Two batteries, 4.4 kg together, slide onto a flat tray in a spraying drone. Three identical stops hold them: one in front, one on each side.

- Datum: tray's top, and the stop's face toward the batteries, at mid-length.
- The tray has two M3 holes, 35 mm each side of the middle and 11 mm behind that face.
- A foam pad, 90 × 30 × 5 mm, is glued to the face, centred 20 mm above the tray.
- On the side stops, a strap 20 × 1.2 mm is looped through, 20 mm up and clear of the pad. It may come from either end.
- Push from the batteries: 130 N (3 g), at the pad's centre.
- The body above leaves 71 mm of height.
- No sharp edge may face strap or battery.
- Chemical drift. 600 a year.

An angle does the job: a foot on the tray and an upright face for the pad. I cut it by laser from 1.5 mm 5052-H32, which bends without cracking, and fold it once round a 1.5 mm inside radius. Milling it from solid would waste most of the block.

The push bends the root of the upright: 130 N × 20 mm over a section of 120 × 1.5² / 6 = 45 mm³ gives 58 MPa, about a third of yield.

The upright is 36 mm high, to back the whole pad, whose top is at 35 mm. The foot is 18 mm deep, so a nut at 11 mm clears the bend.

Two slots, 4 × 22 mm, stand 50 mm each side of the middle, 3 mm beyond the pad. With one at each end, the same piece serves left, right and front. Top corners are rounded to 4 mm, and tumbling takes off the sharp edges before anodising.

The model, in OpenSCAD:

```openscad
// Pack rail. The packs' front stop and side guides. The packs lie on its -Y side, and the strap is looped through a slot.

$fn = 96;

M3_CLEAR = 3.4;
RAIL_L = 120;
RAIL_H = 36;
RAIL_FOOT = 18;
RAIL_T = 1.5;
RAIL_ROUND = 4;
RAIL_SLOT = [4, 22];
RAIL_SLOT_ROUND = 1;
RAIL_SLOT_AT = [50, 20];
RAIL_SCREWS = [for (x = [-35, 35]) [x, 11]];

eps = 0.01;

function arc(centre, r, from, to, steps = 24) =
    [for (i = [0:steps])
        let (a = from + (to - from) * i / steps)
        centre + r * [cos(a), sin(a)]];

// Cross-section, with the bend's two radii about one centre
module angle() {
    bend = [2 * RAIL_T, 2 * RAIL_T];
    polygon(concat(
        [[RAIL_FOOT, 0], [RAIL_FOOT, RAIL_T]],
        arc(bend, RAIL_T, 270, 180),
        [[RAIL_T, RAIL_H], [0, RAIL_H]],
        arc(bend, 2 * RAIL_T, 180, 270)
    ));
}

// Front view, with rounded top corners and the strap slots
module front() {
    difference() {
        hull() {
            translate([-RAIL_L / 2, -eps])
                square([RAIL_L, RAIL_T]);
            for (side = [-1, 1])
                translate([side * (RAIL_L / 2 - RAIL_ROUND), RAIL_H - RAIL_ROUND])
                    circle(RAIL_ROUND);
        }
        for (side = [-1, 1])
            translate([side * RAIL_SLOT_AT[0], RAIL_SLOT_AT[1]])
                offset(r = RAIL_SLOT_ROUND) offset(delta = -RAIL_SLOT_ROUND)
                    square(RAIL_SLOT, center = true);
    }
}

difference() {
    intersection() {
        rotate([90, 0, 90])
            linear_extrude(RAIL_L, center = true)
                angle();
        translate([0, RAIL_FOOT + eps, 0])
            rotate([90, 0, 0])
                linear_extrude(RAIL_FOOT + 2 * eps)
                    front();
    }
    for (p = RAIL_SCREWS)
        translate([p[0], p[1], -eps])
            cylinder(d = M3_CLEAR, h = RAIL_T + 2 * eps);
}
```
